This piece joins motor, arm tube and landing legs at each corner of a quadcopter. Datum: the tube's axis at the middle of its clamp; x outward, y across, z toward the ground.

- Tube: 13 mm outside, ending at x = 8, where leads come out of its mouth. A separate cap clamps it from +z with M3 screws at y = ±10.5, down to z = -6.2. A 2.5 mm dowel on the z axis, from z = -9 to -4, clocks it.
- Motor: 28 mm across, axis at x = 35, seated at z = -4.5 on the side away from the ground. Four M3 x 8 screws enter its 5 mm base, one pair 19 mm apart at -45 degrees, the other 16 mm at +45. A 6 mm clip on its shaft stands out of the base. Three 1.5 mm wires reach it near x = 21.
- Legs: against faces at y = ±16.5, with M3 screws at x = ±4.5, z = -4, 4.5 mm deep.

Thrust is 6.5 N; a landing puts 25 N on the legs. 4,000 a year.

A saddle block and a thin motor plate in one piece save a joint where all the loads meet. I mill it from 6061-T6.

The block is 16 mm long and 33 mm wide, which sets the legs' faces. It runs from z = -9 to -0.25, with 2.5 mm of metal behind the tube. The leg threads pass 1.5 mm clear of the cap's screw threads.

The plate is 3 mm thick, so an 8 mm screw just fills the motor's 5 mm base. Its round end leaves a 2.5 mm border round the motor. An 8 mm hole clears the shaft's clip.

A 5 x 17 mm window at the tube's mouth lets the leads out, and an 11 x 4.5 mm slot passes the motor's wires. The window leaves 16 mm of plate. Thrust there gives 6.5 x 27 / (16 x 9 / 6) = 7 MPa, so crashes will set its life, not flight. There are also two spare 2 mm holes.

The part in CadQuery (millimetres):

```python
"""Motor mount. Saddle for the tube and plate for the motor; the origin lies on the tube's axis, in the saddle's middle."""

import math
import cadquery as cq

MOTOR_U = 550 / 2
M3_CLEAR = 3.4
TUBE_D = 13
CLAMP_H = 9
SPLIT = 0.5  # gap between saddle and cap; it stays open, so that the screws grip the tube
POCKET_R = 2.2
DOWEL_SEAT = 2.48
BLOCK_U, BLOCK_LENGTH, MOUNT_WIDTH = 240, 16, 33
MOUNT_FACE_W, MOUNT_T = -1.5, 3
SHAFT_HOLE_D = 8
MOTOR_HOLES = ((19, 45), (16, 135))  # 16 x 19 M3 cross of 28 mm outrunners: spacing, angle
SPARE_SPACING, SPARE_D = 25, 2
WIRE_SLOT_U, WIRE_SLOT = 261, (11, 4.5)
WINDOW = (5, 17)  # at the tube's mouth
CAP_SCREW_V = 10.5
LEG_SCREW_PITCH, LEG_SCREW_W = 9, -4
LEG_THREAD, LEG_DRILL = 6.5, 8  # depths
MOTOR_W = MOUNT_FACE_W - MOUNT_T


def polar(radius, angle):
    return radius * math.cos(math.radians(angle)), radius * math.sin(math.radians(angle))


MOTOR_SCREWS = [polar(side * spacing / 2, angle) for spacing, angle in MOTOR_HOLES for side in (-1, 1)]
MOUNT_SCREWS = [(MOTOR_U - BLOCK_U + x, -y) for x, y in MOTOR_SCREWS]
SPARE_HOLES = [(MOTOR_U - BLOCK_U + x, -y) for x, y in (polar(side * SPARE_SPACING / 2, MOTOR_HOLES[1][1]) for side in (-1, 1))]

reach = MOTOR_U - BLOCK_U

window = (
    cq.Workplane("XY", origin=((BLOCK_LENGTH + WINDOW[0]) / 2, 0, MOTOR_W))
    .rect(*WINDOW)
    .extrude(MOUNT_T)
    .edges("|Z")
    .fillet(POCKET_R)
)
wire_slot = (
    cq.Workplane("XY", origin=(WIRE_SLOT_U - BLOCK_U, 0, MOTOR_W))
    .slot2D(*WIRE_SLOT, angle=90)
    .extrude(MOUNT_T)
)
plate = (
    cq.Workplane("XY", origin=(0, 0, MOTOR_W))
    .moveTo(0, -MOUNT_WIDTH / 2)
    .lineTo(reach, -MOUNT_WIDTH / 2)
    .threePointArc((reach + MOUNT_WIDTH / 2, 0), (reach, MOUNT_WIDTH / 2))
    .lineTo(0, MOUNT_WIDTH / 2)
    .close()
    .extrude(MOUNT_T)
    .cut(window)
    .cut(wire_slot)
)

tube = cq.Workplane("YZ").circle(TUBE_D / 2).extrude((BLOCK_LENGTH + WINDOW[0]) / 2, both=True)

mount = (
    cq.Workplane("XY", origin=(0, 0, -CLAMP_H))
    .rect(BLOCK_LENGTH, MOUNT_WIDTH)
    .extrude(CLAMP_H - SPLIT / 2)
    .edges("|Z and <X")
    .fillet(0.5)
    .union(plate)
    .cut(tube)
    .copyWorkplane(cq.Workplane("XY"))
    .pushPoints([(reach, 0)])
    .hole(SHAFT_HOLE_D)
    .pushPoints(MOUNT_SCREWS)
    .hole(M3_CLEAR)
    .pushPoints(SPARE_HOLES)
    .hole(SPARE_D)
    .pushPoints([(0, -CAP_SCREW_V), (0, CAP_SCREW_V)])
    .hole(3)  # M3
    .pushPoints([(0, 0)])
    .hole(DOWEL_SEAT)
)

for side in (-1, 1):
    for diameter, depth in ((3, LEG_THREAD), (2.5, LEG_DRILL)):  # M3
        leg_holes = (
            cq.Workplane("XZ", origin=(0, side * MOUNT_WIDTH / 2, LEG_SCREW_W))
            .pushPoints([(-LEG_SCREW_PITCH / 2, 0), (LEG_SCREW_PITCH / 2, 0)])
            .circle(diameter / 2)
            .extrude(side * depth)
        )
        mount = mount.cut(leg_holes)

result = mount
```
